Holds a grinder's hydraulic valve block in a window of the cast bed's front wall. Datum: middle of the carrier's rear face; x right, z up.

- Bed: a recess 334 wide, 224 high and 20 mm deep, with corners of 10 mm radius, across a taller window 270 mm wide. M8 threads in its floor at x ±150, z ±85.
- Valve block: 210 wide, 220 high, flat against the rear face, with M8 threads at x ±92, z ±95. With its valves it weighs about 40 kg, centred some 65 mm behind the face.
- Three 12 mm control stems turn through at (−41, 85), (−31, 30) and (24, 30). Each belongs to a 20 mm spool, which only the carrier keeps in the block against oil at 15 bar.
- A flat cover lies on the bed's face over the recess; nothing may touch it. M8 cap heads are 8 mm high.
- Oil mist, some damp. 20 a year.

This is a flat plate with holes, so I laser-cut it from 10 mm mild steel, drill it and zinc plate it against the damp.

The recess settles the thickness: 10 mm of plate and 8 mm of screw head leave 2 mm under the cover. The load is small. 40 kg at 65 mm makes about 26 N·m, and across screw rows 170 mm apart that is some 150 N, shared by two screws. Oil that leaks behind a spool can also push it against the plate with 470 N, which makes 1.4 kN for all three. Midway between the block's screws, 184 mm apart, that bends the plate to about 20 N/mm², and four M8 screws hold it easily.

The plate measures 330 × 220 mm, which leaves 2 mm all round in the recess. Its corners have the recess's own 10 mm radius; square ones would foul it.

Four 9 mm holes take the screws into the bed and four more those into the valve block. The stems pass through 13 mm holes, narrow enough to keep the 20 mm spools in and 0.5 mm clear of the stems all round. The block's screws have as much play in their own holes, so the stems are centred before those screws are tightened. Then the plate doesn't guide them and the block alone sets their line.

The model, in FreeCAD:

```python
"""Valve carrier."""

import FreeCAD as App
import Part
from FreeCAD import Vector

Y = Vector(0, 1, 0)
CLEARANCE = {3: 3.4, 4: 4.5, 5: 5.5, 6: 6.6, 8: 9, 10: 11, 12: 13.5}


def grid(xs, ys, zs):
    """Every point with one of these x, y and z."""
    return [Vector(x, y, z) for x in xs for y in ys for z in zs]


def both(half):
    return (-half, half)


BED_WALL = 20
KNOBS = [(704, 820), (714, 765), (769, 765)]  # x, z: run or hand, grinding speed, dressing speed
VALVES = Vector(745, BED_WALL, 735)  # middle of the manifold's front face
CARRIER_X = both(165)
CARRIER_Z = both(110)
CARRIER_T = 10
CARRIER_SCREWS = grid(both(150), [-CARRIER_T], both(85))
MANIFOLD_SCREWS = grid(both(92), [-CARRIER_T], both(95))
SPOOLS = [Vector(x - VALVES.x, -CARRIER_T, z - VALVES.z) for x, z in KNOBS]
SPOOL_STEM = 12


def block(xs, ys, zs, r):
    """A block between these limits; its edges along y have radius r."""
    box = Part.makeBox(xs[1] - xs[0], ys[1] - ys[0], zs[1] - zs[0], Vector(xs[0], ys[0], zs[0]))
    edges = [e for e in box.Edges if abs(e.BoundBox.Center.x) > xs[1] - 0.01 and abs(e.BoundBox.Center.z) > zs[1] - 0.01]
    return box.makeFillet(r, edges)


def holes(d, places):
    return [Part.makeCylinder(d / 2, CARRIER_T, at, Y) for at in places]


carrier = block(CARRIER_X, (-CARRIER_T, 0), CARRIER_Z, r=10)
carrier = carrier.cut(holes(SPOOL_STEM + 1, SPOOLS))
carrier = carrier.cut(holes(CLEARANCE[8], CARRIER_SCREWS + MANIFOLD_SCREWS))

result = carrier
Part.show(result)
```
